A corrugated conduit runs inside a robot's lower arm and is held near each end by a plastic clamp with a single screw. Each clamp needs a firm metal seat.

- The arm has a milled seat at each place, 64 × 20 mm with round ends, and two M6 threads 50 mm apart and 12 mm deep.
- The clamp's foot is 16 mm wide and 7.6 mm high. Its M6 × 20 screw uses one of the threads.
- An M6 × 12 screw goes into the other thread.
- Each screw should have about 8 mm of thread in the iron.
- The conduit tugs and shakes as the arm moves, and the seat must not turn with it.
- Some welding dust gets in.
- 600 a year, for two places in each arm.

Two screws keep the seat from turning, so a plain bar with two holes is enough. It is laser-cut from S235 and zinc-plated against rust, with no bend or thread.

The bar is 62 × 18 mm with rounded ends. It drops into the milled seat with 1 mm all round and is 2 mm wider than the clamp's foot.

Its thickness follows from the screws. At 4 mm, the short screw has 12 − 4 = 8 mm left for the iron. The clamp's screw has 20 − 7.6 − 4 = 8.4 mm, and neither reaches the bottom of its thread.

The holes are 6.6 mm, 50 mm apart, which leaves 5.7 mm of steel on each side. The bar is symmetrical, so it can't be fitted the wrong way round.

The model, in build123d:

```python
"""Clamp bar."""

import math
from build123d import *

def grid(dx, dy):
    return [(sx * dx / 2, sy * dy / 2) for sx, sy in ((1, 1), (-1, 1), (-1, -1), (1, -1))]


PITCH = {2: 0.4, 3: 0.5, 4: 0.7, 5: 0.8, 6: 1, 8: 1.25, 10: 1.5, 16: 2}
CLEAR = {2: 2.4, 3: 3.4, 4: 4.5, 5: 5.5, 6: 6.6, 8: 9, 10: 11, 16: 18}
CENTRE = ((0, 0),)
LEAD_IN = 0.8
PORT_PITCH, PORT_THREAD = 1, 11  # grease ports, for DIN 906 M10 x 1 plugs


def eased(points):
    """A chain of (u, v, size) corners as (u, v, radius) steps: a positive size chamfers the corner, a negative one rounds it."""
    steps = []
    for before, p, after in zip([None, *points], points, [*points[1:], None]):
        size = p[2] if len(p) > 2 else 0
        if not size:
            steps.append((p[0], p[1], 0))
            continue
        corner = Vector(*p[:2])
        a, b = (Vector(*before[:2]) - corner).normalized(), (Vector(*after[:2]) - corner).normalized()
        reach = size if size > 0 else -size / math.tan(math.radians(a.get_angle(b)) / 2)
        start, end = corner + a * reach, corner + b * reach
        steps += [(start.X, start.Y, 0), (end.X, end.Y, 0 if size > 0 else math.copysign(size, b.cross(a).Z))]
    return steps  # a positive radius turns left


def closed(points):
    """The steps round a closed outline."""
    return eased([points[-1][:2], *points, points[0][:2]])[1:-1]


def anticlockwise(points):
    area = sum(a[0] * b[1] - b[0] * a[1] for a, b in zip(points, [*points[1:], points[0]]))
    return list(points) if area > 0 else list(points)[::-1]


def outline(points):
    """A sketch inside a closed chain of corners."""
    steps = closed(anticlockwise(points))
    with BuildSketch() as sketch:
        with BuildLine():
            for a, b in zip([steps[-1], *steps], steps):
                if b[2]:
                    RadiusArc(a[:2], b[:2], -b[2])
                elif math.dist(a[:2], b[:2]) > 1e-6:
                    Line(a[:2], b[:2])
        make_face()
    return sketch.sketch.face()


def turned(outside, inside=()):
    """A body about z from its outside and its bore, each a list of (diameter, z, chamfer or -radius) with z rising."""
    inside = inside or [(0, outside[0][1]), (0, outside[-1][1])]
    with BuildPart() as part:
        revolve(Plane.XZ * outline([(p[0] / 2, *p[1:]) for p in (*outside, *inside[::-1])]), Axis.Z)
    return part.part


def put(face, shape, mode=Mode.ADD, at=CENTRE):
    """Adds a feature to the part in hand, or cuts it, at each point of a face."""
    add([face.location * Pos(*p) * shape for p in at], mode=mode)


def cut(*groups):
    """Machines groups of holes into the part in hand."""
    for kind, face, d, depth, at in groups:
        if kind == "spot":
            wall = [(d, 0), (d, depth)]
        elif kind == "tap":
            wall = [(d - PITCH[d], -depth - 2 * PITCH[d]), (d - PITCH[d], -depth), (d, -depth), (d, 0)]
        elif kind == "port":
            wall = [(0, -depth - 0.3 * (d - PORT_PITCH)), (d - PORT_PITCH, -depth), (d - PORT_PITCH, -PORT_THREAD), (d, -PORT_THREAD), (d, 0)]
        elif kind == "bore":
            wall = [(d, -depth), (d, -LEAD_IN), (d + 2 * LEAD_IN, 0)]
        else:
            wall = [(d, -depth), (d, 0)]
        put(face, turned(wall), Mode.SUBTRACT, at)


CLAMP_TAB = 25
BAR = (62, 18)
BAR_T = 4


def plate(thickness, corners, holes=(), slots=(), windows=()):
    """A laser-cut plate: holes are (diameter, points), slots (width, travel, angle, points), windows chains of corners."""
    with BuildPart() as part:
        with BuildSketch():
            add(outline(corners))
            for d, points in holes:
                with Locations(*points):
                    Circle(d / 2, mode=Mode.SUBTRACT)
            for width, travel, angle, points in slots:
                with Locations(*points):
                    SlotCenterToCenter(travel, width, rotation=angle, mode=Mode.SUBTRACT)
            for window in windows:
                add(outline(window), mode=Mode.SUBTRACT)
        extrude(amount=thickness)
    return part.part


def rounded(width, height, radius, at=(0, 0)):
    return [(at[0] + u, at[1] + v, -radius) for u, v in grid(width, height)]


CLAMP_BAR = dict(thickness=BAR_T, corners=rounded(*BAR, BAR[1] / 2 - 0.5), holes=[(CLEAR[6], [(-CLAMP_TAB, 0), (CLAMP_TAB, 0)])])


def finished(blank, *holes):
    with BuildPart() as part:
        add(plate(**blank))
        cut(*holes)
    return part.part


result = finished(CLAMP_BAR)
```
